This part carries all the oil between a pump, a tank, three directional valves and six hoses. Datum: left end, valve face; x right, y back.

- Valves (ISO 4401-05-04), 12 kN lift each, centred at x 41.4, 168.4, 295.4. Screws 46 along x, 54 up; 1/4-20 UNC, 15 full thread. Holes from lower left screw (x, up): P 6.3, 27; A 21.4, 16.7; B 21.4, 37.3; T 32.5, 3.2; 11.2 across at most.
- Brackets at x 0 and 336.6: two 5/16-18 UNC screws each, y 81, 60.3 apart in height.
- Each end: P and T ports, SAE J1926 size 12, spot faces 41 across, studs 15.1 long.
- Top: A and B hose ports per valve, size 8; gauge port on P, size 6, 12.7 full thread.
- 207 bar, proof 310; 50 l/min mineral oil.
- At most 7.3 kg, 100 deep, 100 high.
- Indoors, oil mist; blue.
- 400 a year.

Eight oil spaces must pass each other in one block. Iron would weigh about 16 kg, so I use aluminium 6061-T6, sawn from 90 mm extruded bar and milled to 88.9 square. An 80 mm bar can't reach the bracket screws at y 81.

Two 19 mm galleries run the full length at mid depth, T at 22.4 and P at 66.5 above the underside. The A drilling passes between them to a riser at the back. B stops in front of P and rises there. A front riser for A would cut through B. All holes are straight and square to a face, so none needs an extra plug.

The thinnest wall between oil spaces is 4.7. At proof, the end port's cone sees about 31 × 29.2 / (2 × 7.8) = 58 MPa, well under yield at 240. The gauge port has 12.9 of metal above the P gallery, which limits the gallery's size. Crossing holes are drilled before tapping. The outside is painted blue, with pads, port seats and underside left bare.

The part in FreeCAD (millimetres):

```python
"""Body."""

import FreeCAD as App
import Part
from FreeCAD import Vector
from math import ceil, radians, tan

LENGTH = 336.6
SIDE = 88.9
EDGE_BREAK = 0.3
DRILL_POINT = 140
STATIONS = 3
STATION_PITCH = 127
F1_X, F1_Z = 18.4, 28.6
PAD_ALONG, PAD_UP = 46, 54
PAD_SCREWS = [(0, 0), (0, PAD_UP), (PAD_ALONG, PAD_UP), (PAD_ALONG, 0)]
PAD_HOLES = {"P": (6.3, 27), "B": (21.4, 37.3), "A": (21.4, 16.7), "T": (32.5, 3.2)}
PAD_HOLE_D = 11.1
STATION_X = [F1_X + i * STATION_PITCH for i in range(STATIONS)]
TAP_LEAD, TAP_ROOM = 3, 1.5
VALVE_SCREW = dict(d=6.35, pitch=25.4 / 20, depth=16, drill=5.1, sink=7)
MOUNT_SCREW = dict(d=7.94, pitch=25.4 / 18, depth=16, drill=6.55, sink=9)
MOUNT_FROM_BACK, MOUNT_FROM_EDGE = 7.9, 14.3
MOUNTS = [(SIDE - MOUNT_FROM_BACK, z) for z in (MOUNT_FROM_EDGE, SIDE - MOUNT_FROM_EDGE)]
SAE12 = dict(d=26.99, pitch=25.4 / 12, depth=19, drill=24.9,
             seat=29.2, seat_depth=3.3, seat_angle=15, spot=41.3, spot_depth=1.6)
SAE8 = dict(d=19.05, pitch=25.4 / 16, depth=14.3, drill=17.5,
            seat=20.65, seat_depth=2.5, seat_angle=15, spot=30.2, spot_depth=0.8)
SAE6 = dict(d=14.29, pitch=25.4 / 18, depth=14.4, drill=12.9,
            seat=15.7, seat_depth=2.5, seat_angle=12, spot=0, spot_depth=0)
SEAT_BREAK = 0.1  # edge of the cone, over which the O-ring enters
GALLERY_D = 19
GALLERY_Y = SIDE / 2
T_Z = 22.4
P_Z = SIDE - T_Z
WORK_FROM_EDGE = 17.5
WORK_Y = {"B": WORK_FROM_EDGE, "A": SIDE - WORK_FROM_EDGE}
GAUGE_X = 248

# The turns about z put a port's seam where a pad's drilling breaks into it
X_AXIS, Y_AXIS, Z_AXIS = Vector(1, 0, 0), Vector(0, 1, 0), Vector(0, 0, 1)
ENDS = ((0, App.Rotation(Y_AXIS, -90)),
        (LENGTH, App.Rotation(Y_AXIS, 90) * App.Rotation(Z_AXIS, 225)))
PAD_OUTWARD = App.Rotation(X_AXIS, 90)
WORK_OUTWARD = App.Rotation(Z_AXIS, -90)

END_PORTS = [App.Placement(Vector(x, GALLERY_Y, z), outward) for x, outward in ENDS for z in (P_Z, T_Z)]
MOUNT_HOLES = [App.Placement(Vector(x, y, z), outward) for x, outward in ENDS for y, z in MOUNTS]
PADS = [Vector(x, 0, F1_Z) for x in STATION_X]
WORK_PORTS = {name: [App.Placement(Vector(x + PAD_HOLES[name][0], y, SIDE), WORK_OUTWARD) for x in STATION_X]
              for name, y in WORK_Y.items()}
OVERRUN = 4
RISER_D = 14
PAD_DEPTH = {name: y + OVERRUN for name, y in {"P": GALLERY_Y, "T": GALLERY_Y, **WORK_Y}.items()}
RISER_DEPTH = {name: SIDE - F1_Z - PAD_HOLES[name][1] + OVERRUN for name in WORK_Y}
GAUGE = Vector(GAUGE_X, GALLERY_Y, SIDE)


def turned(outline):
    """A solid of revolution about z from (radius, z) corners."""
    points = [Vector(r, 0, z) for r, z in outline]
    profile = Part.Face(Part.makePolygon(points + points[:1]))
    return profile.revolve(Vector(0, 0, 0), Z_AXIS, 360)


def point_length(d):
    return d / 2 / tan(radians(DRILL_POINT / 2))


def seat_foot(port):
    """Radius at which a port's O-ring cone meets its 45 degree chamfer."""
    return port["seat"] / 2 - port["seat_depth"] * tan(radians(port["seat_angle"]))


def drilling(d, depth):
    return turned([(0, 0), (d / 2, 0), (d / 2, -depth), (0, -depth - point_length(d))])


def tap_depth(hole):
    return round(hole["depth"] + TAP_LEAD * hole["pitch"], 1)


def drill_depth(hole):
    return ceil(tap_depth(hole) + TAP_ROOM * hole["pitch"])


def thread_and_core(hole):
    """Outline from the end of a thread's run-out to the point of its tap drill."""
    tapped, drilled = tap_depth(hole), drill_depth(hole)
    return [(hole["d"] / 2, -tapped), (hole["drill"] / 2, -tapped), (hole["drill"] / 2, -drilled),
            (0, -drilled - point_length(hole["drill"]))]


def tapped_hole(screw):
    d, sink = screw["d"], screw["sink"]
    return turned([(0, 0), (sink / 2, 0), (d / 2, (d - sink) / 2), *thread_and_core(screw)])


def port_cavity(port):
    """Spot face, O-ring cone, chamfer and thread, down from the bar's face."""
    foot = seat_foot(port)
    lead = SEAT_BREAK / (1 - tan(radians(port["seat_angle"])))
    mouth = port["seat"] / 2 + SEAT_BREAK
    seat = [(mouth, 0), (mouth - lead, -lead), (foot, -port["seat_depth"]),
            (port["d"] / 2, port["d"] / 2 - foot - port["seat_depth"])]
    spot = [(port["spot"] / 2, 0), (port["spot"] / 2, -port["spot_depth"])] if port["spot"] else []
    return turned([(0, 0), *spot, *[(r, z - port["spot_depth"]) for r, z in seat + thread_and_core(port)]])


body = Part.makeBox(LENGTH, SIDE, SIDE)
body = body.makeChamfer(EDGE_BREAK, body.Edges)

# Pressure and tank galleries
for z in (P_Z, T_Z):
    body = body.cut(Part.makeCylinder(GALLERY_D / 2, LENGTH, Vector(0, GALLERY_Y, z), X_AXIS))

# P and T ports and mounting holes in both ends
end_port = port_cavity(SAE12)
for place in END_PORTS:
    body = body.cut(end_port.transformed(place.toMatrix()))
mount_hole = tapped_hole(MOUNT_SCREW)
for place in MOUNT_HOLES:
    body = body.cut(mount_hole.transformed(place.toMatrix()))

# Valve pads
valve_hole = tapped_hole(VALVE_SCREW)
for pad in PADS:
    for along, up in PAD_SCREWS:
        place = App.Placement(pad + Vector(along, 0, up), PAD_OUTWARD)
        body = body.cut(valve_hole.transformed(place.toMatrix()))
    for name, (along, up) in PAD_HOLES.items():
        place = App.Placement(pad + Vector(along, 0, up), PAD_OUTWARD)
        body = body.cut(drilling(PAD_HOLE_D, PAD_DEPTH[name]).transformed(place.toMatrix()))

# Work ports, with risers down to the pads' A and B drillings
work_port = port_cavity(SAE8)
for name, ports in WORK_PORTS.items():
    riser = drilling(RISER_D, RISER_DEPTH[name])
    for place in ports:
        body = body.cut(work_port.transformed(place.toMatrix()))
        body = body.cut(riser.transformed(place.toMatrix()))

# Gauge port, tapped right through into the pressure gallery
body = body.cut(port_cavity(SAE6).translated(GAUGE))

result = body
Part.show(result)
```
